- Four of these hold a small motor's front shield, housing and rear shield together; 120,000 are needed a year.
- Datum: the seat under the head.
- The head lies in a notch 6.4 mm wide and 3.6 mm deep in the front shield, and must stay below the mounting face.
- From the seat, 3.4 mm clearance holes run 91.4 mm through shield and housing.
- Then comes an M3 × 0.5 thread in cast aluminium, 9.5 mm deep, with its drill point beyond.
- Bearing preload, shaft thrust and the overhung load together pull up to about 150 N on one screw. The sealed joints must not open.
- The motor warms and cools daily, and may be splashed at the notches.

At 120,000 a year a long thin screw is headed from wire, with its thread rolled. 23MnB4 hardens to class 8.8. With 5.03 mm² of stress area and 640 MPa of yield, 50 % preload is about 1600 N, ten times the working pull, so the joints stay shut. The rest is room for the warm aluminium, which grows more than the screw.

The length of 100 mm puts 8.6 mm of thread into the aluminium, nearly three diameters, and stops 0.9 mm short of the thread's end. Only the last 14 mm are threaded. The rest stays at the rolling diameter of about 2.68 mm, which passes the 3.4 mm holes freely.

The head is 5.5 mm across and 3 mm high, so it lies 0.6 mm below the mounting face. A 2.5 mm hexagon socket lets the key enter from the front, where the narrow notch leaves no room for a spanner. Black zinc plating protects the exposed head.

CAD program (CadQuery, mm):

```python
"""Frame screw. Its thread is rolled up from the shank, which has the pitch diameter."""

import math

import cadquery as cq

TIE_L, TIE_THREAD_L = 100, 14  # frame screws, M3 with the head of ISO 4762
PITCH = {2: 0.4, 2.5: 0.45, 3: 0.5, 4: 0.7}

CAP_HEADS = {2: (3.8, 1.5), 2.5: (4.5, 2), 3: (5.5, 2.5)}  # ISO 4762: head, key


def shank(d, length):
    return [(d / 2, 0), (d / 2, 0.12 * d - length), (0.38 * d, -length), (0, -length)]


def make_cap_screw(d, length):
    head, key = CAP_HEADS[d]
    screw = (
        cq.Workplane("XZ")
        .polyline([(0, d), (head / 2 - 0.1 * d, d), (head / 2, 0.9 * d), (head / 2, 0), *shank(d, length)])
        .close()
        .revolve(360, (0, 0), (0, 1))
    )
    socket = (
        cq.Workplane("XY")
        .workplane(offset=d)
        .polygon(6, key / math.cos(math.pi / 6))
        .extrude(-0.55 * d)
    )
    return screw.cut(socket)


band = (
    cq.Workplane("XY")
    .circle(4 / 2)
    .circle((3 - 0.65 * PITCH[3]) / 2)
    .extrude(TIE_THREAD_L - TIE_L)
)

result = make_cap_screw(3, TIE_L).cut(band)
```
